At each corner of a tilting plate, two push rods end in ball joints. This block ties the joints to the plate's underside. Datum: the plate's underside and the plate's centre.

- Ball joints: two level, parallel M3 studs, 6 mm long, pointing inward, 15 mm apart and 6 mm below the plate. They seat 95.8 mm from the centre; the balls stand 9 mm further out.
- Plate: two M3 screws come down 82.8 mm from the centre, 15 mm apart, and reach 10 mm below it.
- The rods hang from the balls and can lean in under the block by 33°, seen from the side. They also spread sideways, away from each other, by about 23°. Their shanks are 5.6 mm thick there and must not touch it.
- Design load: 76 N at each ball, in push or pull.
- Room temperature. The plate comes off for service.
- 30 a year.

The leaning rods limit how far the block may hang down. With 6 mm below the studs, its lower edge lies 9 × cos 33° − 6 × sin 33° = 4.3 mm from the rod's axis, about 1.5 mm clear of the shank. With 12 mm below the studs they would collide. The block is therefore 12 mm high in all, 30 mm wide and 18 mm deep.

The studs go into 6 mm heat-set inserts in the outer face. The plate's screws find ordinary nuts, which slide into slots from the inner side and cannot turn. Between insert holes and slots 2.7 mm of material remains.

PLA suits room temperature, but the inserts' hold under the full load must be tested. The block is printed standing on its end: the layers then contain both the studs' axes and the vertical, so most of the rods' pull runs along them. Its sideways part, about 76 × sin 23° = 30 N, works across the layers, and the test must include it.

CAD program (build123d, mm):

```python
"""Corner block. The top lies under the plate at z = 0, and the outer face at y = 0."""

from build123d import *

M3_CLEAR = 3.4
NUT_SLOT_W, NUT_SLOT_H, NUT_SLOT_PAST = 5.8, 2.7, 3.3  # slot for an ISO 4032 nut, and its end beyond the screw's axis
INSERT_D = 4
LONG_INSERT_L = 6
INSERT_ROOM = 1
LEAD_IN = 0.4
BLOCK_W = 30
BLOCK_L = 18
BLOCK_H = 12
BLOCK_PITCH, BLOCK_SCREW_Y, BLOCK_NUT_DOWN, SEAT_DOWN = 15, 13, 6, 6
HANGING = (Align.CENTER, Align.CENTER, Align.MAX)

with BuildPart() as block:
    Box(BLOCK_W, BLOCK_L, BLOCK_H, align=(Align.CENTER, Align.MIN, Align.MAX))
    with Locations((0, BLOCK_SCREW_Y)), GridLocations(BLOCK_PITCH, 0, 2, 1):
        Hole(M3_CLEAR / 2)
    with BuildSketch(Plane.XY.offset(-BLOCK_NUT_DOWN)):  # slots for the plate's nuts, open to the inside
        with Locations((0, BLOCK_SCREW_Y - NUT_SLOT_PAST)), GridLocations(BLOCK_PITCH, 0, 2, 1):
            Rectangle(NUT_SLOT_W, BLOCK_L, align=(Align.CENTER, Align.MIN))
    extrude(amount=-NUT_SLOT_H, mode=Mode.SUBTRACT)
    with Locations(Plane.XZ), Locations((0, -SEAT_DOWN)), GridLocations(BLOCK_PITCH, 0, 2, 1):  # inserts for the ball studs
        Cylinder(INSERT_D / 2, LONG_INSERT_L + INSERT_ROOM, align=HANGING, mode=Mode.SUBTRACT)
        Cone(INSERT_D / 2, INSERT_D / 2 + LEAD_IN, LEAD_IN, align=HANGING, mode=Mode.SUBTRACT)

result = block.part
```
